Three pulse capacitors have to stand upright on the floor of a mains instrument and be earthed through their mount. Datum: the mount's centre on the floor; x along the row, y to the rear.
- Each can is 50 mm across, 100 mm tall and 0.25 kg, with an M8 stud 10 mm long under its middle. An M8 nut, 13 mm across flats and 6.8 mm high, holds it.
- The cans are bolted on before the mount goes into the case.
- M4 screws come up through the floor at x ±70, y ±33. Only their heads can be reached then. The floor is steel, powder-coated.
- Air slots in the floor end at y −42, and the floor begins to bend up at y 42. Cover neither.
- The cans may reach y 35 at most, where other modules hang.
- Earth path 0.1 ohm at most, counted to the mains earth.
- Make 300 a year.

The studs and nuts point downward, so the cans need a raised shelf with free space under it. A hat section gives that from one strip of steel: a top 16 mm high, two walls and two flanges. It is 1.5 mm DC01, laser cut and bent on the brake. Zinc plating conducts, so the fixing screws can carry the earth from the tray. The floor's powder coat doesn't conduct, so each screw needs an M4 toothed lock washer under its head, which cuts through the coat to the steel. The 0.1 ohm is still to be measured, from a can to the mains earth.

Under the top there are 14.5 mm of height. A stud reaches 8.5 mm into it, which leaves 6 mm over the floor. The inside is 44 mm wide, enough for a socket on the 13 mm nut.

The cans stand 55 mm apart, 5 mm from skin to skin, in 9 mm holes; that makes the tray 170 mm long. Each flange reaches 40 mm from the middle, 2 mm short of the air slots and of the floor's bend.

Four 5.4 mm holes in the flanges take clinched M4 nuts, since nobody can hold a loose nut once the tray is in. They sit 6.8 mm clear of the walls, outside the bends.

The model, in CadQuery:

```python
"""Capacitor tray."""

import cadquery as cq

STEEL_T = 1.5
STEEL_R = 1.5
M4_CLINCH = 5.4
SIDES = (-1, 1)
TRAY_L = 170
TRAY_W = 44
TRAY_H = 16
TRAY_FLANGE = 18
TRAY_SCREWS = (140, 66)
CAN_STEP = 55
CANS = [(k * CAN_STEP, 0) for k in (-1, 0, 1)]


def grid(pitch, at=(0, 0)):
    return [(at[0] + i * pitch[0] / 2, at[1] + j * pitch[1] / 2) for i in SIDES for j in SIDES]


half = [
    (TRAY_W / 2, TRAY_H - STEEL_T),
    (TRAY_W / 2, 0),
    (TRAY_W / 2 + TRAY_FLANGE, 0),
    (TRAY_W / 2 + TRAY_FLANGE, STEEL_T),
    (TRAY_W / 2 + STEEL_T, STEEL_T),
    (TRAY_W / 2 + STEEL_T, TRAY_H),
]
bend_y = TRAY_W / 2 + 2 * STEEL_T  # the bends lie within this, the flange ends beyond it

tray = (
    cq.Workplane("YZ")
    .polyline(half + [(-y, z) for y, z in half[::-1]])
    .close()
    .extrude(TRAY_L / 2, both=True)
)
# inside of the bends
tray = (
    tray.edges("|X")
    .filter(lambda e: abs(e.Center().y) < bend_y and STEEL_T / 2 < e.Center().z < TRAY_H - STEEL_T / 2)
    .fillet(STEEL_R)
)
# outside of the bends
tray = (
    tray.edges("|X and (<Z or >Z)")
    .filter(lambda e: abs(e.Center().y) < bend_y)
    .fillet(STEEL_R + STEEL_T)
)

studs = cq.Workplane("XY").pushPoints(CANS).circle(9 / 2).extrude(TRAY_H)  # M8 studs
screws = cq.Workplane("XY").pushPoints(grid(TRAY_SCREWS)).circle(M4_CLINCH / 2).extrude(TRAY_H)

result = tray.cut(studs).cut(screws)
```
